The base is the floor of a drive cage in a server; a tray slides over it toward a circuit board. Positions are x, y, z in mm from the cage's front lower left corner.
- Guide the tray between x 7 and 85.7. Stop its 0.6 mm side walls, centred on x 12.4 and 83.2, at y 129.7.
- Carry a 2 mm board, front face y 130.5, by M2 screws at x 5.6 and 90.4, z 6.8. Back its lower edge against 25 N at x 61.5, where it has a 6.6 mm notch. Keep x 83.5-85 open for light above z 4.4.
- Take the cover's M2 screws at y 29.5 and 111.5, z 9 left and 3.9 right. Its walls' inner faces are x 0.8 and 95.2; its roof is at z 11.9.
- Hold a lever's claw (radius 1.4, z 4.4-7.3, 7.5 from a pivot at x 13, y 4.8) from moving forward. Swung 60° rearward, it pushes off the base with 25 N, after 1.3 mm of slack.
- 20,000 a year.

Nearly every demand is a small face at a set place, so I fold them all from one 0.8 mm galvanised sheet in a progressive die. The floor turns up into two guide walls. These are broken at the cover's screws for four lugs that lie against the cover's walls. Six tapped collars give 1.5 mm of M2 thread where the bare sheet has 0.8.

The claw's slot runs from y 3.33 to 7.5; its front edge holds the claw. Behind it a 4.8 mm wide tab is bent inward to x 10.2. With the lever open, the claw pushes 2.65 mm from the wall's middle, so the stress is 25 x 2.65 / 0.51 = 130 MPa.

Two ears at the rear carry the board on one face and stop the tray on the other. The right one is cut down to z 3.8 beside its screw, which leaves the light's path open. A 5.4 mm wide hook passes through the board's notch and stands 0.1 mm behind it.

The model, in CadQuery:

```python
"""Base."""

import cadquery as cq

HEIGHT = 12.7
CAGE_W, DEPTH, MOUTH = 96, 130.5, (7, 85.7)  # the mouth lies between the guide walls
MID = CAGE_W / 2
T, RELIEF = 0.8, 1
BEND = 2 * T  # outside radius
NECK = 2
TAB_W = 5.4
TAB_L = 2.9
FLOOR_TAB_X = 61.5
FLOOR_TAB_Z = 4
FLOOR_NOTCH_X = 11.2
SCREW_Y, LEFT_SCREW_Z = (29.5, 111.5), 9
RIGHT_SCREW_Z, LUG_W = 3.9, 10
BOARD_SCREW_X, BOARD_SCREW_Z, EAR_X = (5.6, CAGE_W - 5.6), 6.8, (13.2, 87)
STOP_X, STOP_Z = 82, 3.8  # the right ear's foot
M2 = 2
M2_COLLAR = 0.7
FRONT_Z = 6.6
PIVOT_Y = 4.8
CLAW_R = 1.4
CLAW_Z = (-2.2, 0.7)
SLOT_Y = (PIVOT_Y - CLAW_R - 0.07, PIVOT_Y + CLAW_R + 1.3)  # the claw bears on its front edge with the lever pushed home; the slack behind lets the lever spring out 10 degrees
SLOT_Z, SLOT_H = FRONT_Z + sum(CLAW_Z) / 2, 4
EJECTOR_X, EJECTOR_W = 10.2, 4.8
FRONT = (0, -1, 0)
LEFT = (-1, 0, 0)
RIGHT = (1, 0, 0)
UP = (0, 0, 1)


def across(y):
    """Workplane in x and z, facing the front."""
    return cq.Workplane("XZ", origin=(0, y, 0))


def along(x):
    """Workplane in y and z, facing the right."""
    return cq.Workplane("YZ", origin=(x, 0, 0))


def level(z):
    return cq.Workplane("XY", origin=(0, 0, z))


def about(middle, size):
    return middle - size / 2, middle + size / 2


def block(x, y, z):
    """A box from its three spans."""
    size = [b - a for a, b in (x, y, z)]
    return cq.Workplane("XY").box(*size, centered=False).translate((x[0], y[0], z[0]))


def rod(at, way, d, length):
    return cq.Workplane(cq.Plane(origin=at, normal=way)).circle(d / 2).extrude(length)


def bent(workplane, corners):
    """The section of a bent sheet, from the corners of its middle line; the inside radius is one thickness."""
    points = [cq.Vector(p) for p in corners]
    ways = [(b - a).normalized() for a, b in zip(points, points[1:])]
    turns = list(zip(points, ways[:1] + ways, ways + ways[-1:]))
    skins = {
        side: [p + (a + b).cross(cq.Vector(UP)) * (side * T / 2 / (1 + a.dot(b))) for p, a, b in turns]
        for side in (1, -1)
    }
    outline = [p.toTuple() for p in skins[1] + skins[-1][::-1]]
    section = cq.Sketch().polygon(outline + outline[:1])
    for side, skin in skins.items():
        for corner, (_, a, b) in zip(skin[1:-1], turns[1:]):
            radius = BEND if side * a.cross(b).z > 0 else T
            section = section.reset().vertices(cq.NearestToPointSelector(corner.toTuple())).fillet(radius)
    return workplane.placeSketch(section.reset())


def collar(body, at, way, d, h):
    """A tapped collar, drawn out of the sheet's face."""
    back = cq.Vector(at) - cq.Vector(way) * T
    return body.union(rod(at, way, d + T, h)).cut(rod(back, way, d, h + T))


left, right, low = MOUTH[0] - T / 2, MOUTH[1] + T / 2, T / 2
lug_x, wide = about(MID, CAGE_W - 3 * T), about(MID, CAGE_W - 2 * (T + BEND))

base = bent(across(0), [(left, HEIGHT - T), (left, low), (right, low), (right, HEIGHT - T)]).extrude(-SCREW_Y[1])

# The guide walls are broken for four tapped lugs that lie against the cover's walls
lugs = [(lug_x[0], HEIGHT - BEND), (lug_x[0], low), (lug_x[1], low), (lug_x[1], 2 * RIGHT_SCREW_Z)]
for y in SCREW_Y:
    for x in ((0, left + BEND), (right - BEND, CAGE_W)):
        base = base.cut(block(x, about(y, LUG_W + 2 * RELIEF), (0, HEIGHT)))
    base = base.union(bent(across(y - LUG_W / 2), lugs).extrude(-LUG_W))
    base = collar(base, (2 * T, y, LEFT_SCREW_Z), RIGHT, M2, M2_COLLAR)
    base = collar(base, (CAGE_W - 2 * T, y, RIGHT_SCREW_Z), LEFT, M2, M2_COLLAR)

# Ears that carry the board and stop both of the tray's walls
base = base.union(block(wide, (SCREW_Y[1], DEPTH - NECK), (0, T)))
ear = [(DEPTH - NECK, low), (DEPTH - T / 2, low), (DEPTH - T / 2, HEIGHT - BEND)]
for x, screw_x in zip(((wide[0], EAR_X[0]), (STOP_X, wide[1])), BOARD_SCREW_X):
    base = base.union(bent(along(x[0]), ear).extrude(x[1] - x[0]))
    base = collar(base, (screw_x, DEPTH - T, BOARD_SCREW_Z), FRONT, M2, M2_COLLAR)
base = base.cut(block((STOP_X - 1, EAR_X[1]), (DEPTH - T, DEPTH), (STOP_Z, HEIGHT)).edges("|Y").fillet(0.5))

# Hook that backs the board's lower edge against the plug's push
hook = [(DEPTH - NECK, low), (DEPTH + TAB_L - T / 2, low), (DEPTH + TAB_L - T / 2, FLOOR_TAB_Z)]
base = base.union(bent(along(FLOOR_TAB_X), hook).extrude(TAB_W / 2, both=True))

# Slot for the lever's claw, and the notch in the floor's front edge
wall = (MOUTH[0] - T, MOUTH[0])
base = base.cut(block(wall, SLOT_Y, about(SLOT_Z, SLOT_H)).edges("|X").fillet(0.4))
base = base.cut(block(about(FLOOR_NOTCH_X, RELIEF), (-1, NECK), (0, T)).edges("|Z").fillet(0.4))

# Tab that the claw ejects from; it also meets the open claw of an incoming tray and turns it into the slot
root, face = SLOT_Y[1] + BEND + 0.7, SLOT_Y[1] + T / 2
base = base.cut(
    block(wall, (PIVOT_Y - 0.5, root), about(SLOT_Z, EJECTOR_W + 2 * RELIEF)).edges("|X").fillet(0.4)
)
ejector = [(left, root), (left, face), (EJECTOR_X, face)]
base = base.union(bent(level(SLOT_Z), ejector).extrude(EJECTOR_W / 2, both=True))

result = base
```
